We need the guide that turns thrown tennis balls into a robot's bin, and it should carry the electronics too. Datum: centre x 0, housing front y 0, floor z 0, in mm.

Balls of 65.4 to 68.6 pass between two rollers near y 111, z 54 and leave at up to 5 m/s, 45° up and rearward. They must clear a sill at z 185, behind y 210. A ramp 76 wide closes the rear of the path and turns the balls up, with slopes of 57° and then 74°; M3 screws enter its flanks at (y, z) 187/42 and 208/132.

On the right: a controller, holes 68 x 102 about y 161, z 198, back at x 53; a motor driver, holes 30.5 square about y 166, z 106, back at x 47. On the left: a computer, holes 49 x 58 about y 162, z 151, back at x -47. Add a 6 mm light beam to count balls.

Rollers throw grit toward the boards; the housing has its own guards from x 91.5 outward, and a ceiling at z 121 ahead of y 119.5, open for the hood within x ±41.5 from y 88.6 rearward. Three 2.4 mm leads to each roller's motor pass at x ±58.5, z 113, and must be tied there. The housing allows z 272, falling ahead of y 145 to z 255 at y 120, and y 201 above z 143. 100 a year.

The ball needs a smooth turn from 45° upward to rearward, and the boards need firm walls close by. One PETG print does both, built upright with supports under the hood.

The passage is 76 mm wide, the same as the ramp, so the largest ball has 3.7 mm on each side. A hood at 65° meets the ball at a glancing angle and runs into a roof of 100 mm radius, which sends it over the sill. The roof's top stays just under the housing's limit of z 272.

The 3 mm side walls carry twelve stand-offs: 12 mm long for the controller and 6 mm for the other two boards. The beam's holes face each other close under the roof.

On each side a 1.8 mm guard reaches out to x 91 behind the roller and stops grit. The motor's leads are laid in from above through a 9 x 10.5 mm notch. They leave 81 of its 94.5 mm² open, and grit would bounce through there to the boards, so a block of soft closed-cell EPDM foam, 12 mm wide, 10 high and 6 thick, plugs each notch. A slit 10 mm deep from one side, 2 mm above the block's foot, takes the three leads. Block and leads are pressed into the notch together, which squeezes the foam by 3 mm in width, and the leads are then tied.

The model, in FreeCAD:

```python
"""Chute."""

import math

import FreeCAD as App
import Part
from FreeCAD import Vector

RIGHT = Vector(1, 0, 0)
SIDES = {1: "right", -1: "left"}


def sin(angle): return math.sin(math.radians(angle))


def cos(angle): return math.cos(math.radians(angle))


def tan(angle): return math.tan(math.radians(angle))


def swung(x, y, angle): return x * cos(angle) - y * sin(angle), x * sin(angle) + y * cos(angle)


def corners(w, h): return [(i * w / 2, j * h / 2) for i in (1, -1) for j in (1, -1)]


WALL = 3
PLAY = 0.3
M3_CLEAR = 3.4
TAPPING_PILOT = 1.85
INSERT_HOLE = 7
ANCHOR_HALF, ANCHOR_H, ANCHOR_SLOT, ANCHOR_LEADS = 3.6, 4, 1.8, 5.5
PLATE_Z, PLATE_T = 26, 3
PLATE_TOP = PLATE_Z + PLATE_T
TOWER_REAR = 204
SLOT_HALF = 38
ROOF_AT, ROOF_R, HOOD_ANGLE = (227, 171), 100, 65  # the hood runs into the roof, and the ball meets them at a glancing angle
HOOD_Z, HOOD_HALF, HOOD_CHEEK_Z = 88.5, 35, 104
CHUTE_X, CHUTE_FRONT, CHUTE_TOE, REAR_WALL_Y = SLOT_HALF + WALL, 120, 168, TOWER_REAR - WALL
GUARD_T, GUARD_X, GUARD_KNEE, GUARD_TOP, GUARD_GAP = 1.8, 91, 94, 121, 0.5  # walls between the rollers and the electrics
PHASE_LEAD_Z = 113
CHUTE_SCREWS = [(187, 42), (208, 132)]
BEAM_AT = (153, 217)  # in the corners under the roof, which a ball can't reach
BOARD_X = 47
CONTROLLER_X = 53
BOARD_SIZE = (76, 110)
BOARD_HOLES = (68, 102)
BOARD_AT = (161, 198)
COMPUTER_AT, COMPUTER_HOLES = (162, 161), [(x, y - 10) for x, y in corners(49, 58)]  # 58 x 49 single-board pattern
ESC_AT, ESC_PITCH = (166, 106), 30.5
ROLLER_D = 60
ROLLER_GAP = 57
ROLLER_TILT = 45
ROLLER_X = (ROLLER_GAP + ROLLER_D) / 2


def block(x0, x1, y0, y1, z0, z1):
    return Part.makeBox(x1 - x0, y1 - y0, z1 - z0, Vector(x0, y0, z0))


def boss(points, way, d, length):
    return [Part.makeCylinder(d / 2, length, Vector(*p), way) for p in points]


def prism(points, start, end):
    """An outline in (y, z), extruded along x."""
    outline = Part.makePolygon([Vector(start, y, z) for y, z in points + points[:1]])
    return Part.Face(outline).extrude(Vector(end - start, 0, 0))


def tie_anchor(x, y, z):  # a bridge for a cable tie, with the leads along y
    bridge = block(x - ANCHOR_HALF, x + ANCHOR_HALF, y - 4, y + 4, z, z + ANCHOR_H)
    return bridge.cut(block(x - ANCHOR_HALF, x + ANCHOR_HALF, y - 1.6, y + 1.6, z, z + ANCHOR_SLOT))


def guard_section():  # behind a roller, in (y, z)
    front, toe, foot, mitre = CHUTE_FRONT, CHUTE_TOE, PLATE_TOP + GUARD_GAP, GUARD_T * tan(ROLLER_TILT / 2)
    ankle = GUARD_KNEE - (toe - front) / tan(ROLLER_TILT)
    return [(front, GUARD_TOP), (front, GUARD_KNEE), (toe, ankle), (toe, foot),
            (toe + GUARD_T, foot), (toe + GUARD_T, ankle + mitre), (front + GUARD_T, GUARD_KNEE + mitre), (front + GUARD_T, GUARD_TOP)]


def on_hood(z, out=0):
    """The hood's inner face at a height, or so far out from it, in (y, z)."""
    return ROOF_AT[0] + ((z - ROOF_AT[1]) * cos(HOOD_ANGLE) - ROOF_R - out) / sin(HOOD_ANGLE), z


def under_roof(out, low, half):
    """All that lies under hood and roof and above a height, to half a width each way."""
    rear = REAR_WALL_Y - PLAY
    r = ROOF_R + out
    lean = math.degrees(math.asin((ROOF_AT[0] - rear) / r))

    def on_roof(angle):
        y, z = swung(0, r, angle)
        return Vector(-half, ROOF_AT[0] + y, ROOF_AT[1] + z)

    eave, top = on_roof(lean), on_roof(HOOD_ANGLE)
    hood = Part.makePolygon([eave, Vector(-half, rear, low), Vector(-half, *on_hood(low, out)), top])
    roof = Part.Arc(top, on_roof((HOOD_ANGLE + lean) / 2), eave).toShape()
    return Part.Face(Part.Wire(hood.Edges + [roof])).extrude(Vector(2 * half, 0, 0))


front, rear, shoulder, foot = CHUTE_FRONT, REAR_WALL_Y - PLAY, BOARD_AT[1] + BOARD_SIZE[1] / 2 + 0.5, PLATE_TOP + GUARD_GAP
hood = under_roof(WALL, HOOD_Z, HOOD_HALF).fuse(under_roof(WALL, HOOD_CHEEK_Z, CHUTE_X))
hood = hood.cut(under_roof(0, HOOD_Z, SLOT_HALF))

solids, cuts = [], []
for s in SIDES:
    solids.append(prism([(front, shoulder), (front, 86), (CHUTE_TOE, 38), (CHUTE_TOE, foot), (214, foot), (214, 139), (rear, 139), (rear, shoulder)], *sorted((s * SLOT_HALF, s * CHUTE_X))))  # cheek
    solids.append(prism(guard_section(), *sorted((s * CHUTE_X, s * GUARD_X))))
    ledge = PHASE_LEAD_Z - ANCHOR_LEADS
    solids.append(tie_anchor(s * ROLLER_X, front - 6, ledge))  # an intake motor's three leads are laid in from above and tied to a ledge over its roller
    solids.append(prism([(front, ledge), (front - 10, ledge), (front - 10, ledge - 1.5), (front, ledge - 10)], s * ROLLER_X - 6, s * ROLLER_X + 6))
    cuts.append(block(s * ROLLER_X - 4.5, s * ROLLER_X + 4.5, front, front + GUARD_T, PHASE_LEAD_Z - 2.5, GUARD_TOP))  # slit foam plugs this notch around the leads
cuts += boss([(-CHUTE_X, y, z) for y, z in CHUTE_SCREWS], RIGHT, M3_CLEAR, 2 * CHUTE_X)
cuts += boss([(-CHUTE_X, *BEAM_AT)], RIGHT, 6.2, 2 * CHUTE_X)
for s, x, at, pattern, d, hole in ((1, CONTROLLER_X, BOARD_AT, corners(*BOARD_HOLES), 8, 4),
                                   (1, BOARD_X, ESC_AT, corners(ESC_PITCH, ESC_PITCH), 8, 4),
                                   (-1, BOARD_X, COMPUTER_AT, COMPUTER_HOLES, 6, TAPPING_PILOT)):  # stand-offs of the boards
    points = [(s * x, at[0] + s * i, at[1] + j) for i, j in pattern]
    solids += boss(points, RIGHT * -s, d, x - CHUTE_X)
    cuts += boss(points, RIGHT * -s, hole, INSERT_HOLE)

result = hood.multiFuse(solids).cut(cuts).removeSplitter()
Part.show(result)
```
